- Holds one side of a bench machine's sheet cover to its chassis floor, near the rear. 400 a year; the same piece must serve left and right.
- Datum: top of the 3 mm steel floor is z = 0; inner face of the 2 mm side sheet is x = 0, inward positive.
- Four M4 x 8 button screws come through the side sheet at z = 67 and 123, in two columns 90 mm apart. Nobody can reach behind them once the cover is on.
- A chassis channel stands at x = 28. The flat floor ends 8 mm behind the rear column of screws. The underside of the cover's top is at z = 139.
- Load: 200 N sideways, shared by the four screws, when the machine is jolted in a van.
- Indoor workshop use.

The screws can't be held from behind, so the bracket itself carries the threads. In 4 mm S235 an M4 thread has 5.7 pitches, and no loose or pressed nuts are needed.

It is one laser-cut strip, 104 mm long, with a single bend. The foot reaches 26 mm inward, which leaves 2 mm to the channel, and is welded to the floor. The upright is 133 mm high, so the upper screws have 10 mm of metal above them.

The side load acts on average 91 mm above the foot: 200 x 91 / (104 x 4² / 6) = 66 MPa, well below the steel's 235 MPa.

The four holes lie symmetrically along the length, so the same piece turned round fits the other side. They are drilled in a jig and tapped, then the bracket is powder-coated with the chassis, with the threads plugged, as the coat would clog them.

The part in OpenSCAD (millimetres):

```openscad
// Hood bracket.
// Takes the four screws in one side of the cover. Drawn as the right one, where it stands in the machine:
// the floor's top is at z = 129, the side sheet's inner face at x = 398, and inward is -X.

$fn = 96;
eps = 0.01;

HALF = 400;
SKIN_T = 2;
FLOOR_Z = 126;
FLOOR_T = 3;
FLOOR_TOP = FLOOR_Z + FLOOR_T;
BEARER_T = 4;

face = HALF - SKIN_T;
foot = 26;
top = 262;
front = 711;
back = 815;

screw_d = 4;
screw_y = [718, 808];
screw_z = [196, 252];

function arc(centre, r, from, to, steps = $fn / 4) =
    [for (i = [0:steps])
        let (a = from + (to - from) * i / steps)
        centre + r * [cos(a), sin(a)]];

// The section of the bent sheet, t thick. Inner radius t.
module folded(t) {
    bend = [face - 2 * t, FLOOR_TOP + 2 * t];
    polygon(concat(
        [[face - foot, FLOOR_TOP]],
        arc(bend, 2 * t, -90, 0),
        [[face, top], [face - t, top]],
        arc(bend, t, 0, -90),
        [[face - foot, FLOOR_TOP + t]]
    ));
}

// Threads at their major diameter, through the sheet.
module tap_holes() {
    for (y = screw_y, z = screw_z)
        translate([face - BEARER_T - eps, y, z])
            rotate([0, 90, 0])
                cylinder(d = screw_d, h = BEARER_T + 2 * eps);
}

module hood_bracket() {
    difference() {
        translate([0, back, 0])
            rotate([90, 0, 0])
                linear_extrude(back - front)
                    folded(BEARER_T);
        tap_holes();
    }
}

hood_bracket();
```
